- Function: body of a spring hinge. It turns with a drone's folding arm, houses the spring and sliding cam, and is the arm's bearing in the frame and on the central pin.
- Datum: hinge axis, at the arm root's lower face (z = 0, up).
- Arm socket, z = 0 to 10.6: 9.5 mm round with two flats 8.1 mm apart, narrowing upward by 0.8° a side.
- Frame bore below: 9.6 mm, down from z = -0.2.
- Fixed cam in that bore: 8 mm wide up to z = -0.6, on a 9.4 mm shoulder at z = -2.3.
- Sliding cam: 8 mm round, 6.7 mm across flats. It must not turn in the barrel, and slides 0.9 mm.
- Spring: 6.4 mm outside, upper end at z = 9.8, up to 107 N.
- Central pin: 2.5 mm, with a 4.2 mm collar whose underside is at z = 10.6.
- Folding torque: up to 0.3 N m. Thrust at the arm's end tips it with 0.61 N m.
- 1,000,000 a year.

Everything here is a thin wall round a non-round hole. Metal injection moulding in 420 stainless steel makes that in one shot, and the steel can be hardened where it turns and slides.

The upper part is 9.4 mm round with flats 8.0 mm apart and the socket's 0.8° taper, so it pushes in from below with 0.05 mm a side and turns with the arm. The lowest 2.2 mm are fully round and run in the frame's 9.6 mm bore.

Inside, the hole is 8.2 mm with flats 6.8 mm apart, which guides the cam and carries its torque. Near the mouth it is round, because the fixed cam turns there relative to the barrel. The walls come out at 0.6 mm, and 0.46 mm at the narrow end.

The spring pushes on a 0.8 mm roof. The pin's collar backs that roof from above, close inside the coil's own radius, so the roof hardly bends. The pin runs in a 2.6 mm hole there. Thrust loads that hole and the mouth with 0.61 N m / 11.4 mm = 54 N each.

CAD program (CadQuery, mm):

```python
"""Hinge barrel. The arm root's lower face, z = 0 in the brief, lies at z = 36.4 here."""

import math
import cadquery as cq

ROOT_Z = (36.4, 48)
BARREL_D, BARREL_FLATS, BARREL_Z, BARREL_DRAFT = 9.4, 8.0, (34.2, 47), 0.8
CAM_D = 8.0
CAM_LIFT = 0.8
CAM_HEIGHT = 1.1
CAM_TIP = 35
SLIDER, SPRING_ROOM, HINGE_PIN = 1.9, 8.2, 2.5


def tan(degrees):
    return math.tan(math.radians(degrees))


def disc(d, z0, z1):
    return cq.Workplane("XY", origin=(0, 0, z0)).circle(d / 2).extrude(z1 - z0)


def flatted(d, across, z0, z1, taper=0.0):
    """A round bar with two flats, narrowing by the taper on its way up."""
    inset = (z1 - z0) * tan(taper)
    bar = (
        cq.Workplane("XZ")
        .polyline([(0, z0), (d / 2, z0), (d / 2 - inset, z1), (0, z1)])
        .close()
        .revolve(360, (0, 0), (0, 1))
    )
    flats = (
        cq.Workplane("YZ")
        .polyline([(-across / 2, z0), (across / 2, z0), (across / 2 - inset, z1), (inset - across / 2, z1)])
        .close()
        .extrude(d, both=True)
    )
    return bar.intersect(flats)


BARREL_ROOF = CAM_TIP + CAM_HEIGHT + SLIDER + SPRING_ROOM


def make_hinge_barrel():
    return (
        flatted(BARREL_D, BARREL_FLATS, ROOT_Z[0], BARREL_Z[1], BARREL_DRAFT)
        .faces(">Z")
        .edges()
        .chamfer(0.3)
        .union(disc(BARREL_D, BARREL_Z[0], ROOT_Z[0]))
        .cut(flatted(CAM_D + 0.2, BARREL_FLATS - 1.2, BARREL_Z[0], BARREL_ROOF))
        .cut(disc(CAM_D + 0.2, BARREL_Z[0], CAM_TIP + CAM_LIFT + 0.1))
        .cut(disc(HINGE_PIN + 0.1, *BARREL_Z))
    )


result = make_hinge_barrel()
```
